- Job: ties the end bar of an open load deck to the bar that rests on the posts, and carries crates between them.
- Datum: the near face of the post bar. The end bar's near face is 280 mm further on. Both are 40 × 40 × 2 mm steel tube.
- The rib is welded all round to both faces.
- Crates slide over the deck, so its top must be flush with the bars, and nothing may hang below them.
- Load: 300 kg spread over one half of the deck puts 1.36 kN on this overhang, centred 150 mm from the datum. Two ribs share it; ignore the deck's sides.
- Rain, wet crates, powder coating in an oven. 320 a year.

Flush above and nothing below leaves 40 mm of height, so I use the bars' own tube, 40 × 40 × 2 in S355. It is sawn square to 280 mm and needs no other shaping. Its side walls meet the bars' flat faces. Its top and bottom walls face the bars' rounded corners, of 4 mm radius, where a gap opens from about 0.5 mm inside to 4 mm outside; the weld fills this groove, level with the top.

Each rib takes 680 N at 150 mm: 102 N m at the root. The tube's section modulus is about 3,470 mm³, which gives 29 MPa. That leaves a wide reserve for crates dropped on the end of the deck.

Welded all round at both ends, the rib becomes a sealed chamber. Hot air would blow through the last bit of weld, and would press on it again in the coating oven. One 5 mm vent, 70 mm from an end, lets it out. It is in the underside, so rain doesn't run in and any water can drip out.

The model, in CadQuery:

```python
"""Deck end rib."""

import cadquery as cq

VENT = 5
PORTAL_Y = 410
DECK_L = 1500
TUBE = 40
TUBE_WALL = 2
DECK_VENT_Z = 70
END_BAR_Y = (DECK_L - TUBE) / 2
END_RIB_L = END_BAR_Y - PORTAL_Y - TUBE


def tube(w, h, wall, length, holes=()):
    """Hollow section along Z. holes: (diameter, z, faces), each face an angle about Z, 0 for +X."""
    part = cq.Workplane("XY").rect(w, h).extrude(length).edges("|Z").fillet(2 * wall)
    bore = (
        cq.Workplane("XY")
        .rect(w - 2 * wall, h - 2 * wall)
        .extrude(length)
        .edges("|Z")
        .fillet(wall)
    )
    part = part.cut(bore)
    for d, z, faces in holes:
        drill = cq.Workplane("YZ", origin=(0, 0, z)).circle(d / 2).extrude(max(w, h))
        for face in faces:
            part = part.cut(drill.rotate((0, 0, 0), (0, 0, 1), face))
    return part


length = END_RIB_L

result = tube(TUBE, TUBE, TUBE_WALL, length, [(VENT, DECK_VENT_Z, (270,))])  # vent in the underside
```
